- Turns an underwater camera through 180° from a gear in an oil-filled case.
- Datum: the bottom of a blind 8 mm hole in the camera's hub. Distances run along the shaft toward the gear.
- Camera hub: hole from 0 to 8 mm, M3 set screw at 3.5 mm.
- Plastic support, bore 8.2 mm: 17 to 31 mm, wetted by the sea.
- Two lip seals for an 8 mm shaft: 32.2 to 37.2 and 39.2 to 44.2 mm.
- Plain bush, 8 mm: 44.2 to 50.2 mm.
- Gear wheel, bore 8 mm: 52 to 63 mm, M3 set screw at 60 mm, on the same side as the hub's.
- Torque: 0.3 N m, 0.8 N m at peak.
- The shaft goes in through the seals. 100 a year.

Everything on this line suits an 8 mm shaft, so a plain shaft without steps serves them all and can be pushed through from one end. It is 63 mm long and ground to 7.96 mm, which slides into hub and wheel and gives the seal lips a smooth track. One end lies in the sea and the other in oil, which points to 316, turned and passivated.

Strength doesn't decide the diameter: 0.8 N m twists it at 8 MPa. What matters is how the torque gets in. Each end has a flat 6.5 mm long, 3.4 mm from the axis, under its set screw. The screw then bears on a face instead of slipping round, and any burr it raises stays below the full diameter, so the shaft can be drawn out again. Both flats face the same way, as the screws do.

The ends taper over 1.2 mm to 7 mm across, so that they open the seal lips. Flats with square ends would spoil this: each would leave a step 0.58 mm high, which can cut the lips as the shaft goes in. So each flat ends in a 30° ramp that runs 1 mm further along the shaft. The edges of flats and ramps would score the lips too, so they are rounded to 0.2 mm and polished by hand before the shaft is passivated. This takes off less than 0.1 mm, and the model leaves it to a note.

The model, in CadQuery:

```python
"""Tilt shaft."""

import math
import cadquery as cq

SHAFT_Y = 8
SHAFT_END_Y = 71
SHAFT_FLAT = 3.4
SHAFT_D = 7.96

length = SHAFT_END_Y - SHAFT_Y
shaft = (
    cq.Workplane("XZ")
    .polyline([(0, 0), (3.5, 0), (SHAFT_D / 2, 1.2), (SHAFT_D / 2, length - 1.2), (3.5, length), (0, length)])
    .close()
    .revolve(360, (0, 0), (0, 1))
)
run = 1 / math.tan(math.radians(30))
# Flats for the set screws, with ramps of 30 degrees for the seal lips; their edges are rounded to 0.2 and polished by hand
for z in (0, length):
    flat = [(SHAFT_FLAT, z + 6.5), (SHAFT_FLAT, z - 6.5), (SHAFT_FLAT + 1, z - 6.5 - run), (SHAFT_FLAT + 1, z + 6.5 + run)]
    shaft = shaft.cut(cq.Workplane("XZ").polyline(flat).close().extrude(3, both=True))

result = shaft
```
